- A non-return valve in the filter basket of a pool robot. Water rises through it; when the pump stops, dirt must not fall back out.
- Datum: top edge of the inlet spout, which stands up from the basket's floor.
- Spout: 154.9 by 29.9 mm outside at its top, slightly larger lower down, with rounded corners. About 36 mm of its height stands above the floor.
- A bead, 1.5 mm proud, runs round each narrow end, 3 to 1.5 mm below the edge.
- A 4.8 mm cable tie is drawn round below the beads; its upper edge lies 5.5 mm below the datum.
- Flow about 14 m³/h. If the outlet is blocked, 9 kPa on the opening pulls upward with some 34 N.
- Leaves and twigs pass through.
- 100,000 a year.

A stiff flap would catch twigs and stay open. A soft sleeve closes round whatever is left in it, so I use stretch cloth, 1 mm thick. It is set to shape on a hot core and then trimmed at both ends, with no seam to fray or leak.

The lower end is a hem that reaches 14 mm down the spout. It is formed 0.2 mm tight all round, so it holds itself in place while the tie is drawn. It is also shaped over the beads. When the flow pulls, cloth and tie run up against them, which matters most at the narrow ends, where the tie turns tight corners.

Above the spout the sleeve flattens over 35 mm into two lips, 153 mm wide and 10 mm high, which rest touching. The flow parts them easily. Water that runs back, as when the robot is lifted out, presses them together. Still water does not, for it presses alike on both sides: when the pump stops under water, lips that are set 1.2 mm apart stay so, and sand can fall back through. So once the core is out, the lips are pressed flat together while hot, and rest touching over their whole width. The program leaves a hairline of 0.1 mm between them, only to keep them two lips in the solid.

CAD program (FreeCAD, mm):

```python
"""Cloth flap. A sleeve whose elastic hem goes over the spout's beads, and is tied under them. Its lips rest touching; the flow parts them, and water that runs back presses them shut. It is shaped on a hot core, not sewn, and its lips are then pressed flat together while hot. The spout's top edge lies at z = 70, and z points up"""

import math
import FreeCAD as App
import Part
from FreeCAD import Vector

DRAFT = 0.6
PLAY = 0.3
INLET = (75, 12.5)
INLET_TOP = 44
SPOUT_TOP = 70
SPOUT_WALL = 2.4
CLOTH_THICK, SLEEVE_HEM, SLEEVE_LIPS, SLEEVE_GRIP = 1, 56, (105, 115), 0.2
LIP_GAP = 0.1  # the lips really touch; this hairline keeps them apart in the solid
SPOUT_BEAD = 1.5
BEAD_Z = SPOUT_TOP - 3
TIE_TOP = BEAD_Z - 2.5


def tan(degrees):
    return math.tan(math.radians(degrees))


def outline(half_x, half_y, r, grow=0.0, z=0.0):
    """The closed wire of a rectangle with corner radius r about the z axis at height z, moved outward by grow."""
    radius = r + grow
    x, y = half_x - r, half_y - r
    ends = []
    for centre, start in ((Vector(-x, -y, z), 180), (Vector(x, -y, z), 270), (Vector(x, y, z), 0), (Vector(-x, y, z), 90)):
        angles = [math.radians(start + turn) for turn in (0, 45, 90)]
        ends.append([centre + Vector(radius * math.cos(a), radius * math.sin(a), 0) for a in angles])
    edges = []
    for k, (start, middle, end) in enumerate(ends):
        edges.append(Part.Arc(start, middle, end).toShape())
        edges.append(Part.LineSegment(end, ends[(k + 1) % 4][0]).toShape())
    return Part.Wire(edges)


def round_spout(*levels):
    """The outlines that lie this far outside the spout, at each (distance, z)."""
    return [outline(*INLET, 3, PLAY + SPOUT_WALL - (z - INLET_TOP) * tan(DRAFT) + out, z) for out, z in levels]


def sleeve(thick=0.0):
    """The room in the cloth sleeve, or its outside."""
    tight = thick - SLEEVE_GRIP
    hem = round_spout((tight, SLEEVE_HEM), (tight, TIE_TOP), (tight + SPOUT_BEAD, BEAD_Z), (tight + SPOUT_BEAD, SPOUT_TOP))
    lips = [outline(INLET[0] + 1.5, LIP_GAP / 2, 0.4 * LIP_GAP, thick, z) for z in SLEEVE_LIPS]
    return Part.makeLoft(hem + lips, True, True)


flap = sleeve(CLOTH_THICK).cut(sleeve())

result = flap
Part.show(result)
```
